- Closes the front of a laboratory instrument between its top frame and the window below, and carries the status lamps.
- Datum: middle of the front plane, at the underside of the frame.
- Sides: two posts, 638 mm apart.
- Height: from the frame's underside down to the window's upper edge at -98 mm.
- Frame: 10 mm aluminium plate, its edge 4 mm behind the front plane; it can be tapped and is reached from below.
- Trim: a coloured inlay of 577 x 31 mm, with a bezel let into it round the lamps, is taped to the front, centred at -25 mm.
- Lamps at x -274, -246 and -219 mm, height -25. A 14 mm round lens and two of 16 x 10 mm are taped over them.
- Lamp board: its face sits 8 mm behind the front plane, with M3 screws at x -260 and -190.
- Carries only itself, trim and lamps; it's leaned on and wiped with ethanol.
- Yearly need: 150.

This is a long, light panel with no load to speak of, so 1.5 mm DC01 sheet, laser-cut, folded and powder coated, needs no tooling of its own.

The length of 637.4 mm leaves 0.3 mm at each post. The upper edge folds back to 16 mm behind the front plane and lies under the frame, where three M4 screws hold it 10.5 mm behind that plane, out of sight. The lower edge folds back to 9 mm. The two folds stiffen the long edges against a leaning hand and turn the cut edge away from the window.

Light passes through three 7 mm holes. They are smaller than the lenses, so at least 1.5 mm of sheet is left as a taping rim round each. Two 4.2 mm holes are reamed for pressed-in standoffs that carry the lamp board. Inlay and bezel cover their ends, so no screw shows at the front.

The model, in FreeCAD:

```python
"""Front fascia. Heights count from the bench, so the brief's datum, at the frame's underside, lies at z = 597; y runs to the rear."""

import FreeCAD as App
import Part
from FreeCAD import Vector
import math

WIDTH = 749
WINDOW_TOP = 499
FRAME_Z = 597
POST = 55.5
SHEET = 1.5
INLAY_Z = 572
LAMP_X = (-274, -246, -219)
LAMP_BOARD_X = -234
LAMP_HOLES = (-26, 44)
CLEARANCE = {4: 4.5}
FASCIA_SCREWS = [Vector(x, 10.5, FRAME_Z) for x in (-170, 0, 170)]

length = WIDTH - 2 * POST - 0.6
bend = 2 * SHEET  # outer radius; the inner one is SHEET
low, high = WINDOW_TOP + bend, FRAME_Z - bend  # centres of the bends


def point(y, z):
    return Vector(-length / 2, y, z)


def line(start, end):
    return Part.LineSegment(point(*start), point(*end)).toShape()


def arc(start, end, z, radius, side):
    """Quarter bend about the centre at height z, to the top (side 1) or the bottom (-1)."""
    d = radius * math.sqrt(0.5)
    return Part.Arc(point(*start), point(bend - d, z + side * d), point(*end)).toShape()


profile = Part.Wire([
    line((16, FRAME_Z), (bend, FRAME_Z)),
    arc((bend, FRAME_Z), (0, high), high, bend, 1),
    line((0, high), (0, low)),
    arc((0, low), (bend, WINDOW_TOP), low, bend, -1),
    line((bend, WINDOW_TOP), (9, WINDOW_TOP)),
    line((9, WINDOW_TOP), (9, WINDOW_TOP + SHEET)),
    line((9, WINDOW_TOP + SHEET), (bend, WINDOW_TOP + SHEET)),
    arc((bend, WINDOW_TOP + SHEET), (SHEET, low), low, SHEET, -1),
    line((SHEET, low), (SHEET, high)),
    arc((SHEET, high), (bend, FRAME_Z - SHEET), high, SHEET, 1),
    line((bend, FRAME_Z - SHEET), (16, FRAME_Z - SHEET)),
    line((16, FRAME_Z - SHEET), (16, FRAME_Z)),
])
fascia = Part.Face(profile).extrude(Vector(length, 0, 0))


def hole(place, d, direction):
    """A cutter through the sheet, standing out on both sides of it."""
    return Part.makeCylinder(d / 2, 3 * SHEET, place - direction * SHEET, direction)


holes = [hole(p, CLEARANCE[4], Vector(0, 0, -1)) for p in FASCIA_SCREWS]
holes += [hole(Vector(x, 0, INLAY_Z), 7, Vector(0, 1, 0)) for x in LAMP_X]
holes += [hole(Vector(LAMP_BOARD_X + x, 0, INLAY_Z), 4.2, Vector(0, 1, 0)) for x in LAMP_HOLES]

result = fascia.cut(holes)
Part.show(result)
```
